The shoulder harness of a lifting exosuit rides on a slider along six upright spring stacks. You design the bridge that reaches behind the stacks and pulls them forward when the wearer bends.

Datum: the bridge's centre, on the rear face of the slider's base plate; z rearward, mm. Two frame bars, 6 thick, lie on the base plate and reach inward to x ±48.5; the bridge stands on them. M3 screws come through plate and bars at (±54, ±5). A PTFE liner, 96 long, fills the space under the bridge up to z 18.9. It hooks over the bridge's upper and lower faces, with its lips 20.2 apart. A cover's inner face lies at z 24.2.

The pull is 175 N in a normal lift and 385 N at worst, spread over the liner. Assume one bridge may take it all. Sweat and dust. 100 a year.

The neighbours fix the height at 20 mm and leave 5.3 mm behind the liner. I use 5 mm of that for the back wall. With 385 N spread over a span of 96.2 mm, it bends with 385 × 96.2 / 8 = 4,630 N mm. Over 20 × 5² / 6 = 83 mm³ that is 56 MPa, so 6061-T6 is strong enough.

The part is a plain U, milled from its open side, then turned over and faced. Its feet land on the frame bars at z 6, and each takes two M3 threads 10 mm deep, blind, so the rear face stays closed. The liner gets 0.2 mm of play along its length, enough to drop in without rattling. Overall length is 119 mm, which leaves the feet 11.4 mm wide round the screws. Corners have a 2 mm radius. Anodising keeps off sweat.

The part in build123d (millimetres):

```python
"""Guide bracket."""

from build123d import *

SIDES = (1, -1)
TAP_DRILL = {2: 1.6, 3: 2.5, 4: 3.3, 5: 4.2, 6: 5}
PITCH = {2: 0.4, 3: 0.5, 4: 0.7, 5: 0.8, 6: 1}
STRIP_T = 1.8
LAYERS, MOST_LAYERS = 7, 8  # five to eight, by the wearer's weight; offcuts pack a thinner stack up to seven in its clamp
STACK, FULL_STACK = LAYERS * STRIP_T, MOST_LAYERS * STRIP_T
LINER_T = 1
LEAST_BACK = 2.5
FRONT_PLAY = 0.3
REAR_PLAY = 0.7
LINER_PLAY = 0.2
OPENING = LINER_T + FRONT_PLAY + STACK + REAR_PLAY  # the liners are milled to the wearer's stack; their housings take the thickest
LINER_BACK = LEAST_BACK + FULL_STACK - STACK
GUIDE_IN = OPENING + LINER_BACK
GUIDE_D = GUIDE_IN + 5
BRACKET_L = 119
BRACKET_H = 20
BRACKET_R = 2
BRACKET_TAP = 10
BRACKET_SCREWS = [(a * 54, b * 5) for a in SIDES for b in SIDES]
BACK_LINER_L = 96
ARM_T = 6


def drill_depth(size, tap):
    return tap + 3 * PITCH[size]


def tapped(size, depth, face, points):
    """Blind threads from a face, each with the rest of its tap drill below."""
    with Locations(face), Locations(*points):
        Cylinder(size / 2, 2 * depth, mode=Mode.SUBTRACT)
        Cylinder(TAP_DRILL[size] / 2, 2 * drill_depth(size, depth), mode=Mode.SUBTRACT)


with BuildPart() as bracket:
    with BuildSketch(Plane.XY.offset(ARM_T)):
        RectangleRounded(BRACKET_L, BRACKET_H, BRACKET_R)
    extrude(amount=GUIDE_D - ARM_T)
    with BuildSketch():
        Rectangle(BACK_LINER_L + LINER_PLAY, BRACKET_H)
    extrude(amount=GUIDE_IN, mode=Mode.SUBTRACT)
    tapped(3, BRACKET_TAP, Plane.XY.offset(ARM_T), BRACKET_SCREWS)

result = bracket.part
```
